If a hoist's upper limit fails, its pulley block must run into a buffer, and this piece holds the buffer's 8 mm rubber pad under the hoist's floor. It surrounds a limit switch, 22 mm over its corners, that trips when the block is 65 mm below the floor; the plunger is then 2 mm in and can take 25 mm in all. A normal stop needs about 5 mm after the trip. Two 4 mm ropes run down 35 mm either side of the switch's axis. A guide for one of them, 10 mm thick, is screwed under the floor, and its edge comes within 23 mm of that axis. The floor is 6.35 mm thick and can be drilled for screws from above. The motor can press the block up with 3.6 kN. Forty a year.

The pad must lie beyond the 5 mm of a normal stop, yet catch the block before the plunger bottoms. I put it 15 mm past the trip, so the tube is 65 − 15 − 8 = 42 mm long. With the pad squeezed to half, the plunger has gone in 2 + 15 + 4 = 21 mm of its 25.

The 24 mm bore clears the switch's corners by 1 mm a side. An outside of 44 mm leaves 11 mm to each rope, 1 mm to the rope guide and a 10 mm wall, thick enough for two M5 threads on its middle line, 34 mm apart and 12 mm deep. At 3.6 kN the ring sees 3,600 / 1,068 = 3.4 MPa, so 6061 is ample. The blow presses the tube against the floor, and the screws only hold it up. Turned from bar, tapped, tumbled and anodised.

CAD program (build123d, mm):

```python
"""Buffer tube. Stands round the limit switch, and takes the block if it runs on.
Drawn upside down: z = 0 lies against the floor's underside, and z points down. The pad is glued to the other end."""

from build123d import *

G18 = 9.73  # pipe thread G1/8
PITCH = {3: 0.5, 4: 0.7, 5: 0.8, 6: 1, 8: 1.25, 10: 1.5, 12: 1.5, 16: 1.5, 20: 1.5, 24: 1.5, G18: 0.907}  # fine threads from M12 up
BUFFER_D = 44
BUFFER_BORE = 24
BUFFER_L = 42
BUFFER_SCREW = 17
DOWN = (Align.CENTER, Align.CENTER, Align.MAX)
CUT = Mode.SUBTRACT
BELOW = (0, 0, -1)
SIDES = (-1, 1)


def seat(point, normal, x_dir=None):
    """A place on a face: its z points out of the face."""
    return Plane(point, x_dir=x_dir, z_dir=normal).location


def facing(normal, *points):
    return Locations(*[seat(p, normal) for p in points])


def bore(d, depth, lead=0.0):
    """A hole down from each current location, with a lead-in at its mouth."""
    Cylinder(d / 2, depth, align=DOWN, mode=CUT)
    if lead:
        Cone(d / 2, d / 2 + lead, lead, align=DOWN, mode=CUT)


def tapped(d, depth):
    """A blind thread, and the tap drill's hole three pitches deeper."""
    bore(d, depth)
    bore(round(d - PITCH[d] + 0.01, 1), depth + 3 * PITCH[d])


def half_section(*points):
    """The (radius, z) outline of a turned piece; a third number rounds that corner."""
    with BuildSketch() as section:
        Polygon(*[p[:2] for p in points], align=None)
        for r, z, radius in (p for p in points if len(p) == 3):
            fillet(section.vertices().sort_by_distance((r, z, 0))[0], radius)
    return Plane.XZ * section.sketch


BUFFER_SCREWS = [(0, s * BUFFER_SCREW) for s in SIDES]

r, hole = BUFFER_D / 2, BUFFER_BORE / 2
with BuildPart() as buffer:
    revolve(half_section((hole, 0), (r, 0), (r, BUFFER_L), (hole, BUFFER_L)), Axis.Z)
    with facing(BELOW, *BUFFER_SCREWS):
        tapped(5, 12)

result = buffer.part
```
